A timing belt, 15 mm wide, is closed into a loop by laying both its ends in the toothed recess of a clamp block under a carriage. This part closes the recess and keeps the belt's teeth engaged. The block's face is 36 mm long and 26 mm high, with the belt along its middle and standing 0.05 mm proud. It has M3 threads 6 mm either side of the middle along the belt, and 10.1 mm above and below the belt's centre line. The carriage's underside is level with the face's upper edge. One belt end pulls with at most 304 N (105 N of tension and, close to the motor, almost all of the drive's 199 N), and about a third of that tries to lift the teeth out. There are three in each machine, 900 a year.

All this part does is press flat, so it is a flat plate, laser-cut from 1.5 mm DC01 and zinc plated. It needs no machining.

The teeth in the block take the pull; the jaw only stops them climbing out. Some 100 N of lift on one belt end, taken at mid-span between screw rows 20.2 mm apart, gives 100 x 20.2 / 4 = 505 N mm. An 18 mm length of 1.5 mm plate has a section modulus of 6.75 mm³, so the stress is about 75 MPa, well inside mild steel.

The outline is 36 x 25.4 mm with 1 mm corners. That is 0.3 mm short of the block's face at top and bottom. A gap of 0.1 mm would be too little: the jaw can shift 0.1 mm on its screws, touch the carriage and hold the block off its seat. The height of 25.4 mm leaves a gap of 0.2 mm after that shift and 1 mm of metal outside the holes. Four 3.2 mm holes fit the M3 screws closely. The machine still has M3 x 8 button heads here, 5.7 mm across, which end only 0.05 mm below the carriage. Before assembly they must give way to cap screws of the same length with smooth heads, 5.5 mm across, which leave 0.15 mm. The plate is symmetrical, so it goes on either way round.

CAD program (OpenSCAD, mm):

```openscad
// Belt jaw. x runs along the belt from the middle of the block; the block's face is at y = 10.35, the belt's centre line at z = 22 and the carriage's underside at z = 35.

$fn = 96;

BELT_W = 22;
WEB_W = 35;
CLAMP_L = 36;
JAW_T = 1.5;
JAW_V = 10.35;
JAW_SCREWS = [for (u = [-6, 6], w = [-10.1, 10.1]) [u, BELT_W + w]];
eps = 0.01;

module rounded(a, b, radius) {
    offset(r = radius) square([a - 2 * radius, b - 2 * radius], center = true);
}

// A plate or rod that starts at y = 0 and runs along +y, its profile's y along z.
module back(length) {
    translate([0, length, 0]) rotate([90, 0, 0]) linear_extrude(length) children();
}

module drill(places, d, depth) {
    for (p = places)
        translate([p[0], JAW_V - eps, p[1]]) back(depth + 2 * eps) circle(d = d);
}

difference() {
    translate([0, JAW_V, BELT_W])
        back(JAW_T) rounded(CLAMP_L, 2 * (WEB_W - BELT_W) - 0.6, 1);  // 0.3 below the carriage, as it can shift 0.1 on its screws
    drill(JAW_SCREWS, 3.2, JAW_T);
}
```
